In a cabinet's filter fan, this replaceable mat stops coarse dust (class G3) from 20 m³/h of room air, drawn through a field of 81 x 74 mm; the fan can spare about 20 Pa for it. It lies in a tray 81 mm square with 1 mm corner radii, whose floor falls 10° away from the grid to drain, between this grid and the backs of the cover's vanes, which are 9 mm in front of the grid when the cover is shut. No air may pass round its edges, it is swapped by hand without tools, it may get damp, and new units alone take 100,000 a year.

The air speed is 5.6 l/s / 6,000 mm² = 0.93 m/s, which calls for an open material. I choose felt in a polyester nonwoven grade, class G3, 150 g/m², with at most 20 Pa drop at 0.9 m/s. Polyester takes up little water.

The mat has to be its own seal, so it is cut oversize: 82.5 mm square, which the tray squeezes by about 0.75 mm at each edge, along the sloping floor only near the grid. It is 10 mm thick in a 9 mm space, so the closed cover holds it against the grid and it cannot flutter. The corners have the tray's 1 mm radius.

With one thickness and a plain outline, each mat is a single stroke of a steel-rule die on material from the roll, and spares come from the same tool.

The part in CadQuery (millimetres):

```python
"""Filter mat."""

import cadquery as cq

TRAY = 81
TRAY_R = 1
MAT_T = 10
MAT_NIP = 0.75

result = (
    cq.Workplane("XY")
    .rect(TRAY + 2 * MAT_NIP, TRAY + 2 * MAT_NIP)  # as cut; the tray squeezes it
    .extrude(MAT_T)
    .edges("|Z")
    .fillet(TRAY_R)
)
```
